Window frames close the rear of a machine. Each has two uprights, joined at their ends by cross rails; this is the upright.

Datum: its lower end, z up.

- The frame stands in an opening 1290 high in a welded steel structure, with 2 mm wanted above and below for shims.
- Cross rails are aluminium tube, 40 × 40 × 3, welded to its inner side at both ends.
- A 5 mm polycarbonate pane lies on the outer face, held by M5 screws on the upright's centreline at z = 193 and 1093. They are driven from outside.
- A person may lean on the frame with 500 N at mid-height, half on each upright.
- One part should serve left and right.
- Annual quantity: 36.

Stock 40 × 40 × 3 tube matches the cross rails, so the welded corners are flush. In 6063-T6 it is light and welds well. Thirty-six a year need only a saw and a drill jig.

The length is the 1290 opening less two shims: 1286. Leaning puts 250 N on the middle: 250 × 1286 / 4 = 80 N m. The tube's section modulus, with its rounded corners, is 4800 mm³, which gives 17 MPa, low even for aluminium softened by welding. It bends about 1.6 mm.

A 3 mm aluminium wall holds an M5 thread poorly, and panes come off again for cleaning. Two 7 mm holes therefore take steel rivet nuts. They lie 193 mm from each end, so turning the upright end for end makes a left one into a right one.

The part in CadQuery (millimetres):

```python
"""Stile. It lies along x, with its lower end at x = 0; z points outward, to the pane."""

import cadquery as cq

RIVET_NUT = {5: (7, 10, 5.5), 6: (9, 11, 6.5), 8: (11, 13, 8)}  # hole, length as set, thread; they take the screws in sheet and tube walls
PANE = 5
GAP = 2  # round a door or panel; shims fill it at the screws


def tube(section, length, plane="YZ"):
    """A length of rectangular tube (width, height, wall) along the plane's normal."""
    w, h, wall = section
    outer = cq.Sketch().rect(w, h).vertices().fillet(1.5 * wall)
    inner = cq.Sketch().rect(w - 2 * wall, h - 2 * wall).vertices().fillet(0.5 * wall)
    bore = cq.Workplane(plane).placeSketch(inner).extrude(length)
    return cq.Workplane(plane).placeSketch(outer).extrude(length).cut(bore)


TOP = 965
EAVES = 2255
RIM = (40, 40, 3)
REAR_FRAME_H = EAVES - TOP - 2 * GAP
REAR_PANE_SCREWS = [(REAR_FRAME_H / 2 + y, 0) for y in (-450, 450)]


def make_stile():
    nut_holes = (
        cq.Workplane("XY", origin=(0, 0, RIM[0] / 2 + PANE))
        .pushPoints(REAR_PANE_SCREWS)
        .circle(RIVET_NUT[5][0] / 2)
        .extrude(-12)
    )
    return tube(RIM, REAR_FRAME_H).cut(nut_holes)


result = make_stile()
```
